- Left end of a floor-standing kitchen base cabinet, 620 deep and 920 high; 300 a year. Sizes in mm: depths from the cabinet's front face, heights from the floor.
- In front: an upright 50 wide, 22 thick, full height, outer faces flush.
- Cupboard floor, 20 thick, top at 135, grain left to right; back panel, 6 thick, front at depth 607, heights 127 to 827. Both enter this part by 7.5.
- Rails butt against it: top, heights 895–920, to depth 110; middle, 768–790, to 60; back, 820–920, depths 600–620.
- Drawer-slide packer, 450 x 48, from depth 22, centred at 814.
- Hinge blocks, 70 x 140, centred at depth 57, heights 222 and 681.
- Shelf pins, 5 diameter, at depths 180 and 550, height 440.5, movable two 32 steps each way.
- Carries about 1.3 kN down, in dry and steamy air.

The load is small: 1300 N on a 598 x 20 end is 0.11 MPa. Stiffness, joints and wood movement decide the board.

I use edge-glued pine, 20 mm thick, grain upright. Its depth moves about 6.6 mm in a year, and the cupboard floor, with its grain left to right, moves the same way, so the long joint between them can be glued.

The floor sits in a housing 20.2 mm wide and the back in a 6.35 mm groove. Both are 8 mm deep: 0.5 mm more than the parts enter, with 12 mm of board left. The back groove ends round at the top, as the cutter leaves it.

Everything on the inside is routed and drilled from one face: 8 mm dowel holes for the rails, 3 mm pilots for packer and blocks, and 5 mm shelf-pin holes. The pilots stop 4 mm short of the outside. Only the four dowel holes for the upright go into the front edge.

CAD program (CadQuery, mm):

```python
"""Left side, lying on its outer face: x is the depth from the cabinet's front, y the height from the floor, and the inner face is at z = 0."""

import cadquery as cq

DEPTH = 620
HEIGHT = 920
BOARD = 20  # sides, bottom, back rail and fronts
FRAME = 22  # stiles, middle and bottom rails, and shelf
TOP_RAIL_T = 25
BOTTOM_RAIL_H = 40
TOE = 95
FRONT_H = 100
GAP = 2
TOP_GAP = 3  # above the drawer front, where the top rail sags with a loaded worktop
BACK_RAIL_H = 100
SIDE_W = DEPTH - FRAME
SILL = TOE + BOTTOM_RAIL_H
MIDDLE_TOP = HEIGHT - TOP_RAIL_T - TOP_GAP - FRONT_H - GAP
LINTEL = MIDDLE_TOP - FRAME
FIT = 0.2
GROOVE_W, GROOVE_D = 6.35, 8
BACK_LIP = 7
BACK_Y = DEPTH - BOARD + BACK_LIP
BACK_GROOVE_TOP = HEIGHT - BACK_RAIL_H + GROOVE_D
DOWEL_D = 8
FACE_BORE = 12
EDGE_BORE = 20
STILE_DOWELS = [HEIGHT / 2 + 270 * (k - 1.5) for k in range(4)]
RAIL_LEVELS = [HEIGHT - TOP_RAIL_T / 2, MIDDLE_TOP - FRAME / 2]
TOP_DOWELS, MIDDLE_DOWELS = [52, 84], [42]
BACK_RAIL_DOWELS = [32, 80]
PIN_D = 5
PIN_BORE = 10
LEDGE_UP = 4.5
SEAT_D = 5
PIN_PITCH, PIN_INSET, PIN_STEPS = 32, 50, range(-2, 3)
SHELF_W = 470
SHELF_Y = 130
SHELF_Z = 440
SEATS = [PIN_INSET, SHELF_W - PIN_INSET]
PIN_ROWS, PIN_Z = [SHELF_Y + v for v in SEATS], SHELF_Z + SEAT_D - LEDGE_UP
BLOCK_PILOT = 3
PILOT_DEPTH = 16
BLOCK_W = 70
BLOCK_HOLES = [-35, 35]
PACKER_H, PACKER_HOLES = 48, [70, 140]
PACKER_SLOT = 385
SLIDE_Z = MIDDLE_TOP + PACKER_H / 2
DOOR_H = LINTEL - SILL - 2 * GAP
DOOR_Z = (SILL + LINTEL) / 2
HINGE_INSET = 85
HINGES = [HINGE_INSET - DOOR_H / 2, DOOR_H / 2 - HINGE_INSET]
SIDE_DOWELS = [(y, z) for z, row in zip(RAIL_LEVELS, (TOP_DOWELS, MIDDLE_DOWELS)) for y in row] + [(DEPTH - BOARD / 2, HEIGHT - BACK_RAIL_H + v) for v in BACK_RAIL_DOWELS]
PACKER_PILOTS = [(FRAME + u, SLIDE_Z) for u in [*PACKER_HOLES, PACKER_SLOT]]
SIDE_PILOTS = PACKER_PILOTS + [(FRAME + BLOCK_W / 2, DOOR_Z + z + v) for z in HINGES for v in BLOCK_HOLES]
SIDE_PINS = [(y, PIN_Z + k * PIN_PITCH) for y in PIN_ROWS for k in PIN_STEPS]

side = (
    cq.Workplane("XY")
    .moveTo(FRAME, 0)
    .rect(SIDE_W, HEIGHT, centered=False)
    .extrude(-BOARD)
    .moveTo(FRAME, SILL - BOARD)
    .rect(SIDE_W, BOARD + FIT, centered=False)
    .cutBlind(-GROOVE_D)
    .moveTo(BACK_Y + GROOVE_W / 2, (SILL + BACK_GROOVE_TOP) / 2)
    .slot2D(BACK_GROOVE_TOP - SILL + GROOVE_W, GROOVE_W, 90)
    .cutBlind(-GROOVE_D)
    .pushPoints(SIDE_DOWELS)
    .hole(DOWEL_D, FACE_BORE)
    .pushPoints(SIDE_PILOTS)
    .hole(BLOCK_PILOT, PILOT_DEPTH)
    .pushPoints(SIDE_PINS)
    .hole(PIN_D, PIN_BORE)
)

stile_bores = (
    cq.Workplane("YZ", origin=(FRAME, 0, 0))
    .pushPoints([(z, -BOARD / 2) for z in STILE_DOWELS])
    .circle(DOWEL_D / 2)
    .extrude(EDGE_BORE)
)

result = side.cut(stile_bores)
```
